- End contact for one AA cell in a toy's battery holder. The same piece serves at a plus end, and at a minus end with a spring soldered on.
- Datum: the foot of the bay's end wall, below the cell's axis. The axis is 7.15 mm up.
- Guides leave a 1 mm slot along the wall; their inner faces are 2 mm from it.
- A rib stands 7.1 mm to one side, a side wall 7.8 mm to the other. Stay below 12 mm high.
- The floor is 2 mm thick, with a slot 3.2 × 1.2 mm against the wall. The slot's lower edge on the wall's side is rounded to 0.4 mm. The contact is held there and takes a wire underneath.
- A plus nub only 1 mm high must touch; a reversed cell's flat end, resting on the guides, must not.
- Spring: 5.8 mm outside, 0.6 mm wire, 8 N.
- Up to 1.4 A.
- 100,000 a year.

The polarity rule decides the shape. The contact point must lie between 1 and 2 mm from the wall: a short nub then reaches it, while a flat end stops on the guides. A 0.4 mm plate with a 1.2 mm pip puts it at 1.6 mm.

At the minus end the same pip centres the spring. Its foot is 4.5 mm wide and the coil is 4.6 mm inside, so one tool makes both contacts.

The plate is 13.6 mm wide and 11 mm high, which fits between rib and wall and spreads the spring's 8 N over the end wall. A 3 mm tab passes through the floor and is folded flat beneath it. That fixes the contact without a further part and gives the wire a place for solder. Brass C260 takes the fold and the drawn pip; nickel keeps its surface clean.

The part in FreeCAD (millimetres):

```python
"""Cell contact. Its back is on z = 0 and its foot on the x axis: y points up the end wall, z toward the cell."""

from math import cos, radians

import FreeCAD as App
import Part
from FreeCAD import Vector

WALL = 2  # the holder's floor
CELL_D = 14.3
CONTACT_T, CONTACT_W, CONTACT_H = 0.4, 13.6, 11
PIP_D, PIP_H = 2.1, 1.2  # it lies 0.4 behind the guides: LR6's shortest nub of 1 reaches it, a reversed cell doesn't
TAB_W = 3
TAB_FOLD = 2.8
TAB_BEND = 0.4

pip_r, foot_r = PIP_D / 2, PIP_D / 2 + PIP_H

plate = Part.makeBox(CONTACT_W, CONTACT_H, CONTACT_T, Vector(-CONTACT_W / 2, 0, 0))
plate = plate.makeFillet(1, [e for e in plate.Edges if e.BoundBox.ZLength > CONTACT_T / 2])

pip = Part.makeCone(foot_r, pip_r, PIP_H, Vector(0, CELL_D / 2, CONTACT_T))
hollow = Part.makeCone(foot_r, pip_r, PIP_H, Vector(0, CELL_D / 2, 0))

# the folded tab, drawn from the side
root, under, tip = TAB_BEND - WALL, -WALL - CONTACT_T, -TAB_BEND - TAB_FOLD


def point(y, z):
    return Vector(-TAB_W / 2, y, z)


def bend(radius):
    """A quarter circle from the plate down into the fold."""
    d = radius * cos(radians(45))
    return Part.Arc(
        point(root, radius - TAB_BEND),
        point(root - d, d - TAB_BEND),
        point(root - radius, -TAB_BEND),
    ).toShape()


fold = Part.Wire([
    Part.makeLine(point(0, 0), point(root, 0)),
    bend(TAB_BEND),
    Part.makeLine(point(-WALL, -TAB_BEND), point(-WALL, tip)),
    Part.makeLine(point(-WALL, tip), point(under, tip)),
    Part.makeLine(point(under, tip), point(under, -TAB_BEND)),
    bend(TAB_BEND + CONTACT_T),
    Part.makeLine(point(root, CONTACT_T), point(0, CONTACT_T)),
    Part.makeLine(point(0, CONTACT_T), point(0, 0)),
])
tab = Part.Face(fold).extrude(Vector(TAB_W, 0, 0))

result = plate.fuse([tab, pip]).cut(hollow).removeSplitter()
Part.show(result)
```
